- Curved rail that turns a patient's wrist round the forearm, 80° each way from the middle. The forearm is laid in from the open side.
- Datum: forearm axis, carriage back face z = 0.
- Guide wheels with 90° vee grooves, 14.8 mm across and 6.4 wide, root radius 5.9, groove centre at z 10.7. Six stand on radius 65.6 at ±18, ±55 and ±92°, six on radius 86.4 at ±16, ±52 and ±88°.
- Carriage floor at z 6; its ends are at ±103°, and the rail mustn't stand out in the middle position.
- On top, at z 18, a gear segment is screwed at ±50 and ±90° on radius 76. A wrist bracket is screwed through it at 0 and ±14°. The middle screw reaches down to z 4 as a travel stop.
- Load: about 11 N m of tilt, 8 N m of drive torque.
- Two a machine, 40 a year.

Steel wheels roll on narrow flanks, so the rail must be hard and true. It is turned as a ring from 100Cr6, cut to its arc, hardened and ground on both vees.

The web is 5.5 mm thick and 10 mm high, with a 45° ridge on each side that fits the grooves. Its underside at z 8 clears the carriage by 2 mm.

The web is that thin so that the wheels seat on the vees alone. Off a 5.9 mm web their rims would stand 0.04 mm, just as far as the grooves stand off the ridge, so both would touch at once when the play is taken up. At 5.5 mm, with the vees' flanks carried on down to the web, the rims then still clear it by 0.2 mm.

The arc spans 102° to each side, 1° inside the carriage. Turned by 80° its tail has left some wheels, but three inner and three outer ones, from 16 to 92°, still hold it at full width.

Wheels that were left must be found again on the way back. So over the last 7° each end narrows by 1 mm a side and leads into the grooves.

Seven M3 threads go right through. That lets the middle bracket screw come out below and act as the stop.

The model, in build123d:

```python
"""Arc track."""

import functools
import math
from build123d import *

ARC_IN = 55
ARC_OUT = 96
ARC_H = 25
LEAD_IN_FROM, LEAD_IN = 95, 1  # from this angle to its ends the track narrows by so much a side, and finds the wheels' grooves
TRACK_R = 76
TRACK_ARC = 102
TRACK_HALF = 2.8  # the wheels' rims clear the web by 0.2 when their grooves bear on the vees
VEE_HALF = 4.5
VEE_Z = 10.7
TRACK_TOP = 8
GEAR_Z = 18
GEAR_SCREWS, BRACKET_SCREWS = (-90, -50, 50, 90), (-14, 0, 14)
PITCH = {2: 0.4, 2.5: 0.45, 3: 0.5, 4: 0.7, 5: 0.8, 6: 1, 8: 1.25, 10: 1.5}
CORE = {2: 1.6, 2.5: 2.05, 3: 2.5, 4: 3.3, 5: 4.2, 6: 5, 8: 6.8, 10: 8.5}
DOWN = (Align.CENTER, Align.CENTER, Align.MAX)


def cos(a):
    return math.cos(math.radians(a))


def sin(a):
    return math.sin(math.radians(a))


def facing(at, way, x=None):
    """A place whose z points along way."""
    return Location(Plane(at, x_dir=x, z_dir=way))


def circle_of(pcd, angles, z, way=1):
    """Places on a screw circle, facing up or down."""
    return [facing((pcd / 2 * cos(a), pcd / 2 * sin(a), z), (0, 0, way)) for a in angles]


def drill(places, d, depth):
    with Locations(*places):
        Cylinder(d / 2, depth, align=DOWN, mode=Mode.SUBTRACT)


def tap(places, size, depth, through=False):
    """A thread, and under a blind one the run-out of its core drill."""
    drill(places, size, depth)
    if not through:
        drill(places, CORE[size], depth + 2 * PITCH[size])


def cut_corners(points):
    """A third number at a corner chamfers it."""
    out = []
    for before, (x, y, *size), after in zip([points[-1], *points], points, [*points[1:], points[0]]):
        here = Vector(x, y)
        out += [tuple(here + (Vector(*p[:2]) - here).normalized() * size[0])[:2] for p in (before, after)] if size else [(x, y)]
    return out


def outline(points, plane=Plane.XY):
    """A sketch through corners; a third number rounds the corner."""
    with BuildSketch(plane) as sketch:
        with BuildLine():
            Polyline(*[p[:2] for p in points], close=True)
        make_face()
        for x, y, *radius in points:
            if radius:
                fillet(sketch.vertices().sort_by_distance((x, y, 0))[0], radius[0])
    return sketch.sketch


def half_section(points):
    """The section of a turned piece, as (diameter, z) or (diameter, z, chamfer)."""
    return outline(cut_corners([(d / 2, *rest) for d, *rest in points]), Plane.XZ)


def sector(inner, outer, half, z=0, start=0):
    """Part of a ring, half degrees to each side of start."""
    with BuildSketch(Plane.XY.offset(z)) as sketch:
        Circle(outer)
        Circle(inner, mode=Mode.SUBTRACT)
        with BuildLine():
            Polyline((0, 0), *[(2 * outer * cos(start + half * k / 3), 2 * outer * sin(start + half * k / 3)) for k in range(-3, 4)], close=True)
        make_face(mode=Mode.INTERSECT)
    return sketch.sketch


def track_side():
    """One side of the track's section, from its middle."""
    ridge, tip = VEE_HALF - TRACK_HALF, VEE_HALF - 0.25
    return [(TRACK_HALF - 0.04, TRACK_TOP), (TRACK_HALF - 0.04, VEE_Z - ridge), (tip - 0.04, VEE_Z - 0.25), (tip - 0.04, VEE_Z + 0.25), (TRACK_HALF - 0.04, VEE_Z + ridge), (TRACK_HALF - 0.04, GEAR_Z)]


def track_section():
    return [(2 * (TRACK_R + r), z) for r, z in track_side()] + [(2 * (TRACK_R - r), z) for r, z in track_side()[::-1]]


def lead_ins():
    """For each side of each end: where the straight lead-in leaves the track's web, its way to the end, and the way out of the metal."""
    for j in (-1, 1):
        for side in (-1, 1):
            web = TRACK_R + side * track_side()[0][0]
            start, end = [Vector(r * cos(a), j * r * sin(a)) for r, a in ((web, LEAD_IN_FROM), (web - side * LEAD_IN, TRACK_ARC))]
            along = (end - start).normalized()
            yield start, end - start, along.cross(Vector(0, 0, j * side))


def track_holes(angles, z):
    return circle_of(2 * TRACK_R, angles, z)


@functools.cache
def make_arc_track():
    with BuildPart() as track:
        revolve(half_section(track_section()), Axis.Z)
        extrude(sector(ARC_IN, ARC_OUT, TRACK_ARC), ARC_H, mode=Mode.INTERSECT)
        flank = [(r - track_side()[0][0], z) for r, z in track_side()]
        for start, run, out in lead_ins():
            scrap = outline([(0, TRACK_TOP - 1), *flank[1:-1], (0, GEAR_Z + 1), (VEE_HALF, GEAR_Z + 1), (VEE_HALF, TRACK_TOP - 1)], Plane(start - run / 4, out, out.cross(Vector(0, 0, 1))))
            extrude(scrap, 1.5 * run.length, dir=run, mode=Mode.SUBTRACT)
        tap(track_holes(GEAR_SCREWS + BRACKET_SCREWS, GEAR_Z), 3, GEAR_Z - TRACK_TOP, through=True)
    return track.part


result = make_arc_track()
```
